- Closes the right side of a laser cutter's body, frames the opening of its electrical bay, and carries one side of the hood.
- Datum: x inward from the body's widest face, y back from its front, z from the workshop floor.
- Profile: the lower band lies at x = 16 up to z = 407, then slopes out to x = 0 at z = 450. The front panel follows the same line in y.
- Front and rear panels: 1.5 mm sheet; the rear one's outer face is at y = 1370. Both have 25 mm flanges under the floor plate.
- Floor plate: underside at z = 237. Deck: top at z = 560.
- Hood: stands at z = 612, with M5 screws at x = 26, y = 120, 660 and 1180; about 400 N.
- Bay access: y = 90 to 1250, up to z = 530; a separate sill closes it below.
- Bay cover: M4 screws at z = 540, y = 110, 670 and 1230.
- 300 a year.

The panel is one piece of 1.5 mm DC01, laser-cut and folded, so the waist stays in line on both sides of the bay. The cut-out goes right through the lower edge. What remains is an arch: a short leg at each end and a strip 82 mm high above the opening.

That strip carries the hood across 1160 mm. Taken alone, 400 × 1160 / 8 over 1.5 × 82² / 6 is 35 MPa; the folded top and the welded deck add to it.

The top folds in by 36 mm as the hood's seat. It has three 6.4 mm holes for M5 clinch nuts, and the strip has three of 5.4 mm for the cover's M4. Each leg ends in a 25 mm flange under the floor plate, cut away at the corners where the front and rear panels' flanges lie. The front edge is cut to the front panel's inner face, so the two meet along the whole waist for welding.

CAD program (CadQuery, mm):

```python
"""Side panel right.

x runs outward from the machine's middle, with the body's widest face at 910: the brief's x is 910 less the x here. y and z are the brief's.
"""

import math
import cadquery as cq

HALF = 910
DEPTH = 1370
SEAM = 612  # the hood stands on the body here
WAIST_LOW, WAIST_HIGH, INSET = 407, 450, 16  # chamfer over the lower band, and the band's set-back
FLOOR_Z = 237
T = 1.5
RIM = 25
SKIRT = FLOOR_Z - T
BAY_MID = 670
BAY_HALF = 580
BAY_Z = (262, 530)
BAY_SCREWS = [(y, z) for y in (-560, 0, 560) for z in (252, 540)]
HOOD_FLANGE, HOOD_SCREWS = 36, [(HALF - 26, y) for y in (120, 660, 1180)]
CLINCH = {4: (5.4, 7.9), 5: (6.4, 8.7)}  # shank, body
Z = cq.Vector(0, 0, 1)
WAIST = [(INSET, SKIRT), (INSET, WAIST_LOW), (0, WAIST_HIGH), (0, SEAM)]  # the body's wall: (set-back, z)


def shifted(points, t):
    """The line that runs t to the right of the points."""
    ways = [(cq.Vector(*b) - cq.Vector(*a)).normalized().cross(Z) for a, b in zip(points, points[1:])]
    moved = [cq.Vector(*p) + (a + b) * (t / (1 + a.dot(b))) for p, a, b in zip(points, [ways[0], *ways], [*ways, ways[-1]])]
    return [(p.x, p.y) for p in moved]


def round_bends(sheet, points, r):
    """Rounds the edges along y that pass through the points (x, z)."""
    return (
        sheet.edges("|Y")
        .filter(lambda e: any(math.hypot(e.Center().x - x, e.Center().z - z) < 0.1 for x, z in points))
        .fillet(r)
    )


def block(xs, ys, zs):
    """A box between the given limits."""
    return cq.Workplane("XY", origin=(xs[0], ys[0], zs[0])).box(
        xs[1] - xs[0], ys[1] - ys[0], zs[1] - zs[0], centered=False
    )


def make_side_panel_right():
    # bent sheet, with an inside radius of T at each bend
    outer = [(HALF - u, z) for u, z in [(INSET + RIM, SKIRT), *WAIST, (HOOD_FLANGE, SEAM)]][::-1]
    inner = shifted(outer, T)
    panel = cq.Workplane("XZ").polyline(outer + inner[::-1]).close().extrude(-DEPTH)
    panel = round_bends(panel, [inner[1], inner[2], outer[3], inner[4]], T)
    panel = round_bends(panel, [outer[1], outer[2], inner[3], outer[4]], 2 * T)

    # ends follow the waist at the front and stand upright at the rear
    side = (
        cq.Workplane("YZ")
        .polyline([*shifted(WAIST, T), (DEPTH - T, SEAM), (DEPTH - T, SKIRT)])
        .close()
        .extrude(HALF + 1)
    )
    panel = panel.intersect(side)

    for ends in ((0, INSET + RIM + 1), (DEPTH - RIM - 1, DEPTH)):  # room for the flanges of the front band and the rear panel
        panel = panel.cut(block((0, HALF + 1), ends, (0, SKIRT + 3 * T)))

    bay = block((0, HALF + 1), (BAY_MID - BAY_HALF, BAY_MID + BAY_HALF), (0, BAY_Z[1])).edges("|X").fillet(8)
    panel = panel.cut(bay)

    bay_holes = (
        cq.Workplane("YZ", origin=(HALF, BAY_MID, 0))
        .pushPoints(BAY_SCREWS)
        .circle(CLINCH[4][0] / 2)
        .extrude(-(INSET + T))
    )
    hood_holes = (
        cq.Workplane("XY", origin=(0, 0, SEAM))
        .pushPoints(HOOD_SCREWS)
        .circle(CLINCH[5][0] / 2)
        .extrude(-T)
    )
    return panel.cut(bay_holes).cut(hood_holes)


result = make_side_panel_right()
```
